This is the floor and both end walls of a tracked carrier's box; 200 a year, outdoors. x from mid-length, y from centreline, z from ground, in mm. Side walls' inner faces: y ±173. Deck seal, 10 wide: z 365, x −415 and 480. Reducers fill x −450 to −310, z 64 to 238, but behind x −438 they end at z 234. Cross members (x ±200, 40 wide) and 24 kg of batteries with their stops (x 227 to 453) stand at z 70. Below z 136 stay inside the tracks: radius 132 about x ±378. Rear wall, outside at x −424, by (y, z): isolator M40 (120, 325); socket M20 (40, 265); meter M28 (−145, 275); fuses M12 (90 and 140, 262); aerial M6 (−150, 335); stop M22 (30, 322), M4 on 54 square; fan 88 (−65, 298), M4 on 82.5 square. Front wall, x 488: stop M22 (0, 335). Floor pegs, 6 mm: (−33 and 160, ±145), (340, ±165).

Floor and end walls come from one 2 mm S235 blank, laser cut with all its holes and folded nine times. No seam then crosses the floor, and only the long edges are welded to the side walls.

The floor lies at z 70 for cross members and batteries. Under the reducers it dips to z 62, 2 mm below them, and it is up again at x −230, 10 mm short of the rear cross member. The rear wall steps back to x −454 there, which leaves 2 mm behind the reducers.

Left square, the front lower corner would lie less than 3 mm inside the tracks' circle. I cut it back 30 × 30, starting just ahead of the battery stops. Flanges 20 mm wide at both ends carry the 10 mm seal. Holes for panel threads are 0.4 mm over size, and those for the pegs 0.2.

The model, in CadQuery:

```python
"""Box shell. Rear wall, floor and front wall in one folded sheet."""

import cadquery as cq

SIDES = (-1, 1)
CLEAR = {3: 3.4, 4: 4.5, 5: 5.5, 6: 6.6, 8: 9, 10: 11}  # clearance holes by thread
THIN = 2
BEAM_Z = 135
BEAM = (50, 4, 6)
CROSS = (40, 3, 5)
BEAM_BOTTOM = BEAM_Z - BEAM[0] / 2
FLOOR_Z = BEAM_BOTTOM - CROSS[0]
BOX_Y, BOX_REAR, BOX_FRONT = 175, -424, 488
BOX_IN = BOX_Y - THIN
BOX_TAIL, BOX_STEP_Z, BOX_STEP_TOP = -454, 238, 246  # the reducers' bay; its corner stands 30 behind the box's edge
BAY_FLOOR_Z, BAY_RAMP_X = 62, (-260, -230)  # the floor dips under the reducers
BOX_NOSE = 30
FLANGE = 20
PANEL_PLAY = 0.4
DECK_Z = 400
DECK_T = 3
RAIL = (25, 1.5, 3)
DECK_UNDER = DECK_Z - DECK_T - RAIL[0]
GASKET_GAP = 7
BOX_TOP = DECK_UNDER - GASKET_GAP
BATTERY_X = 340
ROD_Y = 165
PEG_HOLE = 6.2
TRAY_BOSSES = [(x, s * 145) for x in (-33, 160) for s in SIDES]
PANEL = {"isolator": ((120, 325), 40, 1.5), "socket": ((40, 265), 20, 1), "meter": ((-145, 275), 28, 1.5), "stop": ((30, 322), 22, 1),
         "aerial": ((-150, 335), 6, 0.75), "charge fuse": ((90, 262), 12, 1), "control fuse": ((140, 262), 12, 1)}
STOP_BOX_HOLES = (54, 54)
FRONT_STOP_AT = (0, 335)
FAN_AT = (-65, 298)
FAN_BORE = 88
FAN_HOLES = (82.5, 82.5)


def grid(size, centre=(0, 0)):
    """The four corners of a rectangle."""
    return [(centre[0] + i * size[0] / 2, centre[1] + j * size[1] / 2) for i in SIDES for j in SIDES]


def ears(span, centre=(0, 0)):
    """Two fixing holes, one each side along Y."""
    return [(centre[0], centre[1] + s * span / 2) for s in SIDES]


FAN_SCREWS, STOP_BOX_SCREWS = grid(FAN_HOLES, FAN_AT), grid(STOP_BOX_HOLES, PANEL["stop"][0])
REAR_HOLES = [*((at, d + PANEL_PLAY) for at, d, _ in PANEL.values()), (FAN_AT, FAN_BORE), *((at, CLEAR[4]) for at in FAN_SCREWS + STOP_BOX_SCREWS)]
FRONT_HOLE_D = PANEL["stop"][1] + PANEL_PLAY
RODS = ears(2 * ROD_Y, (BATTERY_X, 0))


def strip(points, thickness):
    """The section of a sheet folded along a closed middle line in XZ, with an inside radius of one thickness."""
    wire = cq.Wire.makePolygon([cq.Vector(x, 0, z) for x, z in points], close=True)
    line = wire.fillet2D(1.5 * thickness, wire.Vertices())
    edges = line.offset2D(thickness / 2) + line.offset2D(-thickness / 2)
    return cq.Workplane("XZ").newObject(edges).toPending()


# the corners of the middle line; the top is closed here and opened between the flanges below
SHELL_LINE = [(BOX_REAR + THIN / 2, BOX_TOP - THIN / 2), (BOX_REAR + THIN / 2, BOX_STEP_TOP - THIN / 2),
              (BOX_TAIL + THIN / 2, BOX_STEP_Z - THIN / 2), (BOX_TAIL + THIN / 2, BAY_FLOOR_Z - THIN / 2), (BAY_RAMP_X[0], BAY_FLOOR_Z - THIN / 2),
              (BAY_RAMP_X[1], FLOOR_Z - THIN / 2), (BOX_FRONT - THIN / 2 - BOX_NOSE, FLOOR_Z - THIN / 2),
              (BOX_FRONT - THIN / 2, FLOOR_Z - THIN / 2 + BOX_NOSE), (BOX_FRONT - THIN / 2, BOX_TOP - THIN / 2)]

opening = cq.Workplane("XY", origin=((BOX_REAR + BOX_FRONT) / 2, 0, BOX_TOP)).box(BOX_FRONT - BOX_REAR - 2 * FLANGE, 2 * BOX_Y, 2 * FLANGE)

rear_holes = cq.Workplane("YZ", origin=(BOX_REAR, 0, 0))
for at, d in REAR_HOLES:
    rear_holes = rear_holes.moveTo(*at).circle(d / 2)
rear_holes = rear_holes.extrude(THIN)

front_hole = cq.Workplane("YZ", origin=(BOX_FRONT - THIN, 0, 0)).moveTo(*FRONT_STOP_AT).circle(FRONT_HOLE_D / 2).extrude(THIN)
floor_holes = cq.Workplane("XY", origin=(0, 0, FLOOR_Z)).pushPoints(TRAY_BOSSES + RODS).circle(PEG_HOLE / 2).extrude(-THIN)

result = (
    strip(SHELL_LINE, THIN)
    .extrude(BOX_IN, both=True)
    .cut(opening)
    .cut(rear_holes)
    .cut(front_hole)
    .cut(floor_holes)
)
```
